- Holds one motor of a quadcopter out from the body. 12,000 a year.
- Datum: motor axis, x pointing outward, mm.
- Motor foot on top: four M3 screws from below, on a 19 mm circle at 45 degrees to x. A 7 mm washer and a screw head on the axis hang 1.8 below the foot.
- The motor draws air through four inlets of 7 radius, centred 14.2 from the axis along ±x and ±y.
- Root: gripped between two flat plates by M4 screws at (-158.5, 7) and (-171, -8). Two corners of the aircraft need the mirror image of this pattern.
- Three 2.4 mm motor leads lie side by side along the top.
- Load: 40 N upward and 0.67 N m about the motor axis. Motor and propeller weigh 103 g.
- Wanted: at most 2.5 mm rise at full thrust, least mass, and a bend rather than a break in a crash.

Stiffness for little mass asks for depth with the middle taken out. I take 7 mm 7075-T6 plate, tapering from 21 mm wide at the root to 18 mm at the neck. Ten slots, 13.3 x 5 mm, go through from side to side and leave two 1 mm flanges joined by 1 mm posts.

I = 19.5 x (7³ - 5³) / 12 = 354 mm⁴, so 40 N at 158.5 mm lifts the motor 2.1 mm, and the flanges' bending between posts adds about 0.2 mm. Stress at the inmost slot is about 92 MPa, far below the 500 MPa yield. Full-width posts resist twist better than a single middle web would.

Top and bottom are alike, so the same arm turned over gives the mirrored hole pattern. Two blind slots lighten the root but leave every screw in solid metal.

The pad has a 10 mm hole for the shaft's screw and washer. Three scallops and a 4.2 mm hole open the air inlets. The arm is routed in outline, slotted to its middle from each side, tumbled and anodised.

CAD program (FreeCAD, mm):

```python
"""Arm."""

import math

import FreeCAD as App
import Part
from FreeCAD import Vector

ARM_T = 7
M3_CLEAR = 3.2
M4_CLEAR = 4.2
NECK_X, NECK_HALF, ROOT_X, ROOT_HALF = -23, 9, -150, 10.5
PAD_HALF, PAD_X, PAD_R, PAD_HOLE, PAD_VENT_D, PAD_VENT_AT = 14.5, -14, 13, 10, 4.2, 9
ROOT_HOLES = [(-158.5, 7), (-171, -8)]
ROOT_OUTLINE = [(-159, 13.5, 6), (-184, 5, 4), (-184, -3, 4), (-172, -15.5, 5), (-160, -10.5, 10)]
ARM_FLANGE, ARM_POST, ARM_SLOT_L, ARM_SLOT_R, ARM_SLOTS, FIRST_SLOT_X = 1, 1, 13.3, 2.1, 10, -18.6  # slots from side to side, between upright posts
ROOT_SLOTS = [(-160, 10, -1, 3), (-173.5, 15, 1, -4)]  # x, length, open side, y of the floor; the screws pass through solid metal
MOTOR_PCD = 19
SCALLOP_R = 7
SCALLOP_AT = 14.2


def rounded(corners):
    """A polygon through corners (x, y, radius)."""
    points = [Vector(x, y, 0) for x, y, radius in corners]
    bends = []
    for i, (x, y, radius) in enumerate(corners):
        corner = points[i]
        back = (points[i - 1] - corner).normalize()
        ahead = (points[(i + 1) % len(points)] - corner).normalize()
        half = back.getAngle(ahead) / 2
        reach = radius / math.tan(half)
        middle = (back + ahead).normalize() * (radius / math.sin(half) - radius)
        bends.append((corner + back * reach, corner + middle, corner + ahead * reach))
    edges = []
    for i, (start, middle, end) in enumerate(bends):
        edges.append(Part.LineSegment(bends[i - 1][2], start).toShape())
        if corners[i][2]:
            edges.append(Part.Arc(start, middle, end).toShape())
    return Part.Face(Part.Wire(edges))


def hole(x, y, radius):
    """A cylinder through the arm's thickness."""
    return Part.makeCylinder(radius, ARM_T, Vector(x, y, 0))


def slot(x, length, y, depth):
    """A rounded slot centred on x, from y towards +y."""
    box = Part.makeBox(length, depth, ARM_T - 2 * ARM_FLANGE, Vector(x - length / 2, y, ARM_FLANGE))
    return box.makeFillet(ARM_SLOT_R, [e for e in box.Edges if e.BoundBox.YLength > depth / 2])


MOTOR_HOLES = [(MOTOR_PCD / 2 * math.cos(math.radians(a)), MOTOR_PCD / 2 * math.sin(math.radians(a))) for a in (45, 135, 225, 315)]
ARM_SLOT_X = [FIRST_SLOT_X - k * (ARM_SLOT_L + ARM_POST) for k in range(ARM_SLOTS)]

side = [(PAD_R, PAD_R - 1, PAD_R - 1.5), (PAD_X, PAD_HALF, 5), (NECK_X, NECK_HALF, 20), (ROOT_X, ROOT_HALF, 0)]
outline = rounded(side + ROOT_OUTLINE + [(x, -y, r) for x, y, r in reversed(side[:-1])])
arm = outline.extrude(Vector(0, 0, ARM_T))

cuts = [hole(0, 0, PAD_HOLE / 2)]
cuts.append(hole(-PAD_VENT_AT, 0, PAD_VENT_D / 2))  # under the motor's inner air inlet
for x, y in [(0, -SCALLOP_AT), (SCALLOP_AT, 0), (0, SCALLOP_AT)]:
    cuts.append(hole(x, y, SCALLOP_R))  # under the other three
for x, y in MOTOR_HOLES:
    cuts.append(hole(x, y, M3_CLEAR / 2))
for x, y in ROOT_HOLES:
    cuts.append(hole(x, y, M4_CLEAR / 2))
for x in ARM_SLOT_X:
    cuts.append(slot(x, ARM_SLOT_L, -PAD_HALF, 2 * PAD_HALF))
for x, length, open_side, floor in ROOT_SLOTS:
    y = floor if open_side > 0 else floor - 2 * PAD_HALF
    cuts.append(slot(x, length, y, 2 * PAD_HALF))

result = arm.cut(cuts)
Part.show(result)
```
